This is the jaw at 60° in a three-jaw chuck for a welding positioner. It grips pipe from outside and flanges in their bores. Radii are from the chuck's axis and heights above the table, with the jaw in mid position.

- Grip 50 to 250 mm outside and 100 to 450 mm inside, with 60 mm of travel inward and 85 mm outward from here. The three jaws must be able to meet.
- Way in the chuck: 26.1 mm wide, from 40.5 to 67 mm high, radius 120 to 250 mm. Tongues from 50.05 to 58.95 mm narrow it to 19 mm.
- Scroll: spiral ridge 6 mm wide, 12.7 mm pitch, from 40.5 to 45 mm high, between 175 and 227 mm radius. One turn is centred at 183.1 mm on this jaw.
- Up to 3 kN radially, as high as 136 mm.
- Carries welding current; spatter and grinding dust.
- 300 a year.

One jaw has to cover both ranges without being turned round, so it is a stair. It is milled from a flame-cut 42CrMo4 blank and nitrided, as teeth and flanks slide under load.

- **Outside grip:** the nose stands at 63 mm and opens to 2 × (63 + 85) = 296 mm. Bevels leave a 10 mm land, so three noses can close to 3 mm from the axis.
- **Bores:** steps at 96 and 171 mm cover about 75 to 360 and 222 to 510 mm, with a good overlap.
- **Bite:** V-grooves 2.2 mm deep, every 8 mm, cross the gripping faces.
- **Guide:** side grooves 9 mm high leave 0.05 mm above and below the tongues.
- **Drive:** ten teeth, 6.5 mm wide. Their flanks are convex, because the spiral's curvature changes with radius.
- **Strength:** the low tail is the weakest part. 3 kN acts 76 mm above its middle, and 228 N m / 3,000 mm³ = 76 MPa is little for this steel.

The part in build123d (millimetres):

```python
"""First jaw."""

from math import radians, tan
from build123d import *

DOWN = (0, 0, -1)
CHUCK_BORE = 240
JAW_ANGLES = (60, 180, 300)
JAW_W = 26
JAW_NECK = 18
JAW_GROOVE = (50, 59)
JAW_NOSE, JAW_NOSE_TOP, JAW_BROW, JAW_LAND, JAW_BEVEL, JAW_CHAMFER = 63, 136, 5, 10, 30, 1
JAW_STEPS = ((96, 143), (171, 104.5), (248, 73))  # outer radius and top of each step
JAW_TOP, JAW_TAIL = JAW_STEPS[0][1], JAW_STEPS[-1][0]
SERRATION, SERRATION_DEPTH, NOSE_SERRATIONS, NOSE_SERRATION_Z, CROWN_R, CROWN_SINK = 8, 2.2, 11, 49, 80, 0.1
JAW_GRIPS = [(JAW_NOSE, -1, NOSE_SERRATION_Z, NOSE_SERRATIONS)]  # radius, the way it faces, its lowest serration, their number
JAW_GRIPS += [(r, 1, low + SERRATION_DEPTH, round((top - low) / SERRATION)) for (r, top), (_, low) in zip(JAW_STEPS, JAW_STEPS[1:])]
JAW_TREADS = [(near, far, top) for near, (far, top) in zip([JAW_NOSE] + [r for r, _ in JAW_STEPS], JAW_STEPS)]
SCROLL_FACE = 40.5
SPIRAL_TOP = 45
SPIRAL_PITCH = 12.7
SPIRAL_R = 181
JAW_TOOTH_W = 6.5
SPIRAL_H, JAW_SOLE, TOOTH_CROWN = SPIRAL_TOP - SCROLL_FACE, SPIRAL_TOP + 0.5, 0.7


def at_x(x):
    """Sketch plane with (y, z); extrudes toward +x."""
    return Plane.YZ.offset(x)


def at_z(z):
    return Plane.XY.offset(z)


def outline(plane, points):
    """A closed polygon as a sketch, whichever way round it is listed."""
    turn = sum(a[0] * b[1] - a[1] * b[0] for a, b in zip(points, points[1:] + points[:1]))
    with BuildSketch(plane) as sketch:
        Polygon(*(points if turn > 0 else points[::-1]), align=None)
    return sketch.sketch


def rectangles(plane, w, h, spots=((0, 0),), r=0):
    with BuildSketch(plane) as sketch:
        with Locations(*spots):
            RectangleRounded(w, h, r) if r else Rectangle(w, h)
    return sketch.sketch


def diamonds(plane, reach, spots):
    """Squares on their corners, for chamfers and V-grooves."""
    with BuildSketch(plane) as sketch:
        with Locations(*spots):
            RegularPolygon(reach, 4)
    return sketch.sketch


def cut(sketch, depth, both=False):
    extrude(sketch, amount=depth, both=both, mode=Mode.SUBTRACT)


def spiral_r(angle):
    return SPIRAL_R + SPIRAL_PITCH * angle / 360


def jaw_teeth(angle):
    """The radii of the teeth that suit the guide at this angle; the tail may cut the last one short."""
    return [r for k in range(-6, 7) if CHUCK_BORE / 2 < (r := spiral_r(angle) + (k + 0.5) * SPIRAL_PITCH) < JAW_TAIL + JAW_TOOTH_W / 4]


def tooth_flank(r, side):
    """Three points of a flank; both are convex, to suit every turn of the spiral."""
    return [(r + side * (JAW_TOOTH_W / 2 - TOOTH_CROWN * abs(v)), v * JAW_W / 2) for v in (-1, 0, 1)]


angle = JAW_ANGLES[0]

side = [(JAW_NOSE, JAW_SOLE), (JAW_NOSE, JAW_NOSE_TOP), (JAW_NOSE + JAW_BROW, JAW_NOSE_TOP), (JAW_NOSE + JAW_BROW, JAW_TOP)]
floors = [top for _, top in JAW_STEPS[1:]] + [JAW_SOLE]
for (r, top), bottom in zip(JAW_STEPS, floors):
    side += [(r, top), (r, bottom)]
bevel = (JAW_W - JAW_LAND) / 2 * tan(radians(JAW_BEVEL))
with BuildPart() as piece:
    extrude(outline(Plane.XZ, side), amount=JAW_W / 2, both=True)
    for s in (-1, 1):
        cut(outline(Plane.XY, [(JAW_NOSE, s * JAW_LAND / 2), (JAW_NOSE + bevel, s * JAW_W / 2), (JAW_NOSE, s * JAW_W / 2)]), JAW_NOSE_TOP)
        cut(rectangles(Plane.YZ, JAW_W - JAW_NECK, JAW_GROOVE[1] - JAW_GROOVE[0], [(s * JAW_W / 2, sum(JAW_GROOVE) / 2)]), JAW_TAIL)
    for near, far, top in JAW_TREADS:
        cut(diamonds(at_x(near), JAW_CHAMFER, [(-JAW_W / 2, top), (JAW_W / 2, top)]), far - near)
    for (r, top), bottom in zip(JAW_STEPS[:2], floors):  # the steps are crowned to grip in a bore
        with BuildSketch(at_z(bottom)):
            with Locations((r, 0)):
                Rectangle(2 * SERRATION_DEPTH, JAW_W)
            with Locations((r - CROWN_R - CROWN_SINK, 0)):
                Circle(CROWN_R, mode=Mode.SUBTRACT)
        extrude(amount=top - bottom, mode=Mode.SUBTRACT)
    for r, _, z, count in JAW_GRIPS:
        cut(diamonds(Plane.XZ, SERRATION_DEPTH, [(r, z + k * SERRATION) for k in range(count)]), JAW_W / 2, both=True)
    with BuildSketch(at_z(JAW_SOLE)):
        for r in jaw_teeth(angle):
            with BuildLine():
                flanks = [ThreePointArc(*tooth_flank(r, s)) for s in (-1, 1)]
                for end in (0, 1):
                    Line(flanks[0] @ end, flanks[1] @ end)
            make_face()
        Rectangle(2 * JAW_TAIL, 2 * JAW_W, mode=Mode.INTERSECT)
    extrude(amount=SPIRAL_H, dir=DOWN)

result = piece.part
```
